This is the front half of a small robot's head, 3,000 a year, which closes over a computer and gives it four keys. The back half's rim is 60 x 43 mm with 3.2 mm corners, plus a camera hump 20.6 mm wide, which rises to 31.3 mm above the middle. From that middle and the joint plane: pilots for 1.7 mm screws lie 9.2 mm out and 23.2 up, and 29.8 out and 23.4 down. Round the lower two, 3.5 mm spigots stand 0.8 mm forward. The 6.5 mm lens is 25.7 up. A board 57.3 mm wide has its face 1.6 mm forward; its side switches (1.6 N, 0.12 mm stroke) sit 13.1 mm above and below the middle, plungers ending 28.8 mm out. Seen from the front, an 11 x 0.8 mm card enters the left side at mid-height, 2.4 mm forward. USB-C and micro-HDMI open downward, 14 mm to the left and 16.5 mm to the right. In front go a 58.2 x 41.2 x 0.8 mm glass and a 47.8 x 34.6 mm display. Speaker and microphones must be heard.

So many openings in a thin box call for a moulding: ABS, 1.2 mm walls, 0.6 degrees of draft, parted at the joint plane. Ports and sound slots run into that plane, so the core forms them without slides. The keys, the card's mouth and the microphones' holes do need slides, at both sides and the top. The glass lies flush in a 0.8 mm recess.

Separate keys would be four more pieces, so each is a tab of the side wall, 1.1 mm thick, cut free by a 0.7 mm slot. It must bend 0.1 mm of play plus the 0.12 mm stroke. With its root 5.8 mm from the key's centre, the stress is 3 x 2300 x 1.1 x 0.22 / (2 x 5.8²) = 25 MPa, which ABS bears for many presses. Half that length would give four times the stress. Wedge ribs inside centre the shell on the board's edges, so the play at the switches stays small. Two more ribs guide the card to its socket.

With tabs 1.1 mm thick throughout, a key might fail to click. Its tip reaches 0.9 mm behind the board's face, would lie only 0.25 mm outside the board's edge, and swings in by about as much while the switch closes, so nothing would be left for scatter. Each tab is therefore thinned by 0.3 mm from inside, from its tip to 2.1 mm forward of the joint plane. That makes the gap 0.55 mm, and leaves about half of it for scatter. The thinning ends 0.5 mm past the board's face, which can shift by 0.24 mm as the two stacked boards vary by 10% in thickness. The plungers reach 2.9 mm forward, so they still meet the tab's full thickness. The key's head outside keeps the thinned tip thick enough, at 1.8 mm.

The part in build123d (millimetres):

```python
"""Head shell. Seen from the front, x points right, y up from the middle and z forward; the joint plane is z = 10."""

from math import acos, sin, tan
from build123d import *

LEFT, RIGHT = SIDES = (-1, 1)
SLIM_DRAFT = 0.6
CORNER, ROOT = 0.5, 0.25  # inside radii of mouldings, in walls: where two walls meet, and at the root of a boss or key
HEAD_WIDE = 60.0
HEAD_HIGH = 43.0
HEAD_DEEP = 20.8
HEAD_R = 3.2
HEAD_WALL = 1.2
HEAD_SEAM = 10.0
HUMP_WIDE = 20.6
HUMP_TOP = 31.3
HUMP_R = 2.5
HUMP_BLEND = 7.3
HUMP_FRONT = 18.3
HUMP_FOOT = (37.6, 0.35)  # the ledge that it stands on: wide, high
HUMP_CORNER = 0.3  # inside; the camera lies close to it
LENS_AT, LENS_D = 25.7, 6.5
HUMP_SCREWS = [(-9.2, 23.2), (9.2, 23.2)]
LUGS = [(-29.8, -23.4), (29.8, -23.4)]
LUG_R = 2.9
LUG_FRONT = 17.8
SHELL_SINK = 3.1
SHELL_SEAT = 14.4
SHELL_CLEAR = 1.9
SHELL_BOSS = 5.0
SHELL_SPIGOT = (3.5, 0.8)
WINDOW, WINDOW_THICK = (58.2, 41.2, 2.4), 0.8
DISPLAY = (47.8, 34.6, 2.2)  # 2.0 inch panel
BUTTON_Y, BUTTON_D, BUTTON_PROUD = 13.1, 4.4, 1.0
BUTTON_Z, BUTTON_ROOT = 13.0, 18.8
BUTTON_TAB = 1.1  # the tab is thinned from inside to the least wall that fills
BUTTON_BACK = HEAD_WIDE / 2 - BUTTON_TAB
BUTTON_SLOT = 0.7
BUTTON_TIP = (0.3, 2.1)  # the tab's tip is thinned further, so that it swings clear of the carrier board's edge: deep, and long from the seam
BOARD_RIB = (1.2, 7.6)  # wedge ribs, wide and at Y, centre the shell on the carrier board, so the keys' play stays small
MIC_WINDOW, MIC_HOLE = (-21.4, 15.6, 4.0, 3.4), (15.2, 15.4, 1.6)  # X, Z and size
CARD_SLOT, CARD_MOUTH, CARD_GUIDE = (11.3, 1.1), 0.5, (1.0, 3.5)  # the guide ribs, wide and at Y, reach the socket
CARD = (15.0, 11.0, 0.8)
CARD_SOCKET = (11.4, 12.0, 1.4)
CARD_SOCKET_X = -22.3
PORTS = [(-14.0, 9.6, 5.4), (16.5, 7.4, 5.2)]  # USB-C and micro-HDMI: X, width, depth from the seam
SOUND_SLOTS, SOUND_SLOT = (-2.1, 1.3, 4.7, 8.1), (1.3, 6.0)
MODULE = (55.0, 40.0, 1.2)
MODULE_Z = 6.2
MODULE_STACK = 3.0
CARRIER, CARRIER_Z = (57.3, 39.4, 1.2), MODULE_Z + MODULE[2] + MODULE_STACK
CARD_Z = CARRIER_Z + CARRIER[2] + 0.4 + CARD[2] / 2


def level(z):
    return Plane.XY.offset(z)


def under(z):
    """The level z, facing down, with X and Y as seen from below."""
    return Plane((0, 0, z), x_dir=(1, 0, 0), z_dir=(0, 0, -1))


def area(corners):
    return sum(a[0] * b[1] - b[0] * a[1] for a, b in zip(corners, corners[1:] + corners[:1])) / 2


def outline(corners, plane=Plane.XY):
    """A face through corners (x, y, radius), which looks along its plane's normal."""
    corners = corners if area(corners) > 0 else corners[::-1]
    points, turns = [Vector(c[0], c[1]) for c in corners], []
    for k, corner in enumerate(corners):
        here, radius = points[k], corner[2] if len(corner) > 2 else 0
        back, on = (points[k - 1] - here).normalized(), (points[(k + 1) % len(points)] - here).normalized()
        half = acos(back.dot(on)) / 2
        run = radius / tan(half)
        turns.append((here + back * run, here + (back + on).normalized() * (radius / sin(half) - radius), here + on * run) if radius else (here, None, here))
    edges = []
    for (start, middle, end), following in zip(turns, turns[1:] + turns[:1]):
        if middle is not None:
            edges.append(Edge.make_three_point_arc(start, middle, end))
        if (following[0] - end).length > 1e-6:
            edges.append(Edge.make_line(end, following[0]))
    return plane.location * Face(Wire(edges))


def inset(corners, by):
    """The corners with each side moved inward, by one size or by a size for each side."""
    count, hand = len(corners), 1 if area(corners) > 0 else -1
    by = by if isinstance(by, list) else [by] * count
    moved = []
    for k, (x, y, radius) in enumerate(corners):
        a, b = (Vector(q[0] - p[0], q[1] - p[1]).normalized() for p, q in ((corners[k - 1], corners[k]), (corners[k], corners[(k + 1) % count])))
        turn = hand * a.cross(b).Z
        shift = (b * by[k - 1] - a * by[k]) / turn
        moved.append((x + shift.X, y + shift.Y, radius and max(radius - (by[k - 1] + by[k]) / 2 * (1 if turn > 0 else -1), 0.2)))
    return moved


def rectangle(x0, x1, y0, y1, radius=0):
    return [(x0, y0, radius), (x1, y0, radius), (x1, y1, radius), (x0, y1, radius)]


def centred(wide, high, radius=0, at=(0, 0)):
    return rectangle(at[0] - wide / 2, at[0] + wide / 2, at[1] - high / 2, at[1] + high / 2, radius)


def disc(diameter, z=0, at=(0, 0), down=False):
    return Face(Wire.make_circle(diameter / 2, Plane((at[0], at[1], z), z_dir=(0, 0, -1 if down else 1))))


def hollow_of(mouth, depth, draft, radius):
    """The room inside a moulding: drafted from its mouth, and rounded where its walls meet its floor."""
    with BuildPart() as room:
        extrude(mouth, depth, taper=draft)
        fillet(room.faces().sort_by(Axis(mouth.center(), mouth.normal_at()))[-1].edges(), radius)
    return room.part


def head_outline():
    return centred(HEAD_WIDE, HEAD_HIGH, HEAD_R)


def hump_outline():
    """Runs out just inside the top wall, so that the blend meets it."""
    half, top = HUMP_WIDE / 2, HEAD_HIGH / 2 - 0.15
    right = [(half + HUMP_BLEND + 1, top - 0.6, 0), (half + HUMP_BLEND + 1, top, 0), (half, top, HUMP_BLEND), (half, HUMP_TOP, HUMP_R)]
    return right + [(-x, y, r) for x, y, r in right[::-1]]


def hump_room():
    half = HUMP_WIDE / 2 - HEAD_WALL - 0.1
    return [(-half, HEAD_HIGH / 2 - 3, 0), (half, HEAD_HIGH / 2 - 3, 0), (half, HUMP_TOP - HEAD_WALL, 1.4), (-half, HUMP_TOP - HEAD_WALL, 1.4)]


def lug_outline(x, y):
    hand = 1 if x > 0 else -1
    return [(x + hand * LUG_R, y - LUG_R, LUG_R), (x + hand * LUG_R, y + 1.6, LUG_R), (x - hand * 0.3, y + 6, 0), (x - hand * 4.4, y + 2.6, 0), (x - hand * LUG_R, y + 1.2, 1), (x - hand * LUG_R, y - LUG_R, LUG_R)]


def button_slot(y):
    """The slot round a key, in y and z: open to the seam, and rounded at the tab's root."""
    inner, outer, end = BUTTON_D / 2 + 0.1, BUTTON_D / 2 + 0.1 + BUTTON_SLOT, BUTTON_SLOT / 2 - 0.02
    half = [(inner + 0.1, HEAD_SEAM - 1, 0), (inner + 0.1, HEAD_SEAM + 1.1, 0), (outer, BUTTON_Z - 0.9, 2.5), (outer, BUTTON_ROOT, end), (inner, BUTTON_ROOT, end), (inner, BUTTON_Z - inner, inner - 0.1)]
    return [(y + u, z, r) for u, z, r in half] + [(y - u, z, r) for u, z, r in half[::-1]]


def card_mouth():
    """On the wall at negative x, the left one seen from the front, facing out."""
    wall = Plane((CARD_MOUTH - HEAD_WIDE / 2, 0, CARD_Z), x_dir=(0, 1, 0), z_dir=(-1, 0, 0))
    return outline(centred(*CARD_SLOT, 0.2), wall)


def head_notches():
    """Openings that run into the seam: outline, plane and depth."""
    floor = Plane.XZ.offset(HEAD_HIGH / 2 - 2)
    notch = lambda at, wide, deep: [(at - wide / 2 - 0.4, HEAD_SEAM - 0.5, 0), (at + wide / 2 + 0.4, HEAD_SEAM - 0.5, 0), (at + wide / 2, HEAD_SEAM + deep, 0.5), (at - wide / 2, HEAD_SEAM + deep, 0.5)]
    return [*[(notch(*port), floor, 3) for port in PORTS], *[(notch(x, *SOUND_SLOT), floor, 3) for x in SOUND_SLOTS]]


def shell_room():
    """The hollow of the head shell, with a recess behind each key, deeper at the key's tip."""
    depth, reach = HEAD_DEEP - WINDOW_THICK - HEAD_WALL - HEAD_SEAM, BUTTON_D / 2 + BUTTON_SLOT + 0.4
    with BuildPart() as room:
        add(hollow_of(outline(inset(head_outline(), HEAD_WALL), level(HEAD_SEAM)), depth, SLIM_DRAFT, CORNER * HEAD_WALL))
        for y in (-BUTTON_Y, BUTTON_Y):
            add(hollow_of(outline(centred(2 * BUTTON_BACK, 2 * reach, 0.5, (0, y)), level(HEAD_SEAM)), depth, SLIM_DRAFT, ROOT * HEAD_WALL))
            deep, long = BUTTON_TIP  # no wider than the slot, so the wall beside it stays whole
            add(hollow_of(outline(centred(2 * (BUTTON_BACK + deep), BUTTON_D + 0.3, 0, (0, y)), level(HEAD_SEAM)), long, SLIM_DRAFT, deep / 2))
    return room.part


ledge = HEAD_DEEP - WINDOW_THICK
wall, room = HEAD_WIDE / 2 - HEAD_WALL, shell_room()
with BuildPart() as shell:
    extrude(outline(head_outline(), level(HEAD_SEAM)), HEAD_DEEP - HEAD_SEAM, taper=SLIM_DRAFT)
    extrude(outline(hump_outline(), level(HEAD_SEAM)), HUMP_FRONT - HEAD_SEAM, taper=SLIM_DRAFT)
    wide, high = HUMP_FOOT  # runs on to the seam, so that it draws
    extrude(outline(centred(wide, 2 * high + 0.2, 0.2, (0, HEAD_HIGH / 2 - 0.1)), level(HEAD_SEAM)), HUMP_FRONT - HEAD_SEAM, taper=SLIM_DRAFT)
    for at in LUGS:
        extrude(outline(lug_outline(*at), level(HEAD_SEAM)), LUG_FRONT - HEAD_SEAM, taper=SLIM_DRAFT)
    add(room, mode=Mode.SUBTRACT)
    add(hollow_of(outline(hump_room(), level(HEAD_SEAM)), HUMP_FRONT - HEAD_WALL - HEAD_SEAM, SLIM_DRAFT, HUMP_CORNER), mode=Mode.SUBTRACT)
    for at in HUMP_SCREWS:
        extrude(disc(SHELL_BOSS, HUMP_FRONT - HEAD_WALL, at, down=True), HUMP_FRONT - HEAD_WALL - HEAD_SEAM, taper=SLIM_DRAFT)
    extrude(outline(centred(WINDOW[0] + 0.2, WINDOW[1] + 0.2, WINDOW[2] + 0.1), level(ledge)), WINDOW_THICK, mode=Mode.SUBTRACT)
    extrude(outline(centred(DISPLAY[0] + 0.6, DISPLAY[1] + 0.6, 0.5), under(ledge)), HEAD_WALL, mode=Mode.SUBTRACT)
    extrude(disc(LENS_D + 0.1, HUMP_FRONT, (0, LENS_AT), down=True), HEAD_WALL, mode=Mode.SUBTRACT)
    for at in HUMP_SCREWS + LUGS:
        extrude(disc(SHELL_SINK, SHELL_SEAT, at), HUMP_FRONT - SHELL_SEAT, taper=-SLIM_DRAFT, mode=Mode.SUBTRACT)
        extrude(disc(SHELL_CLEAR, SHELL_SEAT, at, down=True), SHELL_SEAT - HEAD_SEAM, taper=-SLIM_DRAFT, mode=Mode.SUBTRACT)
    for at in LUGS:
        extrude(disc(SHELL_SPIGOT[0] + 0.4, HEAD_SEAM, at), SHELL_SPIGOT[1] + 0.2, mode=Mode.SUBTRACT)
    for hand in SIDES:
        face = HEAD_WIDE / 2 - BUTTON_TAB / 3
        for y in (-BUTTON_Y, BUTTON_Y):
            extrude(outline(button_slot(y), Plane.YZ.offset(hand * (wall - HEAD_WALL / 2))), hand * 2 * HEAD_WALL, mode=Mode.SUBTRACT)
        with BuildSketch(Plane.YZ.offset(hand * face)):
            with Locations((-BUTTON_Y, BUTTON_Z), (BUTTON_Y, BUTTON_Z)):
                Circle(BUTTON_D / 2)
        extrude(amount=hand * (HEAD_WIDE / 2 + BUTTON_PROUD - face), taper=6)
        wedge = [(wall + 0.2, HEAD_SEAM), (wall, HEAD_SEAM), (CARRIER[0] / 2 + 0.02, CARRIER_Z + CARRIER[2]), (CARRIER[0] / 2 - 0.1, ledge - HEAD_WALL), (wall + 0.2, ledge - HEAD_WALL)]
        for up in SIDES:
            extrude(outline([(hand * x, z) for x, z in wedge], Plane.XZ.offset(up * BOARD_RIB[1])), BOARD_RIB[0] / 2, both=True)
    for up in SIDES:
        guide = rectangle(-wall - 0.2, CARD_SOCKET_X - CARD_SOCKET[0] / 2 - 0.1, up * CARD_GUIDE[1] - CARD_GUIDE[0] / 2, up * CARD_GUIDE[1] + CARD_GUIDE[0] / 2)
        extrude(outline(guide, level(CARD_Z + CARD_SLOT[1] / 2)), ledge - HEAD_WALL - CARD_Z - CARD_SLOT[1] / 2, taper=-SLIM_DRAFT)
    extrude(card_mouth(), -HEAD_WALL, mode=Mode.SUBTRACT)
    extrude(card_mouth(), CARD_MOUTH, taper=-45, mode=Mode.SUBTRACT)
    roof = Plane.XZ.offset(HEAD_WALL + 0.3 - HEAD_HIGH / 2)
    with BuildSketch(roof):
        with Locations(MIC_WINDOW[:2]):
            RectangleRounded(*MIC_WINDOW[2:], 0.3)
        with Locations(MIC_HOLE[:2]):
            Circle(MIC_HOLE[2] / 2)
    extrude(amount=-3, mode=Mode.SUBTRACT)
    for corners, plane, depth in head_notches():
        extrude(outline(corners, plane), depth, mode=Mode.SUBTRACT)

result = shell.part
```
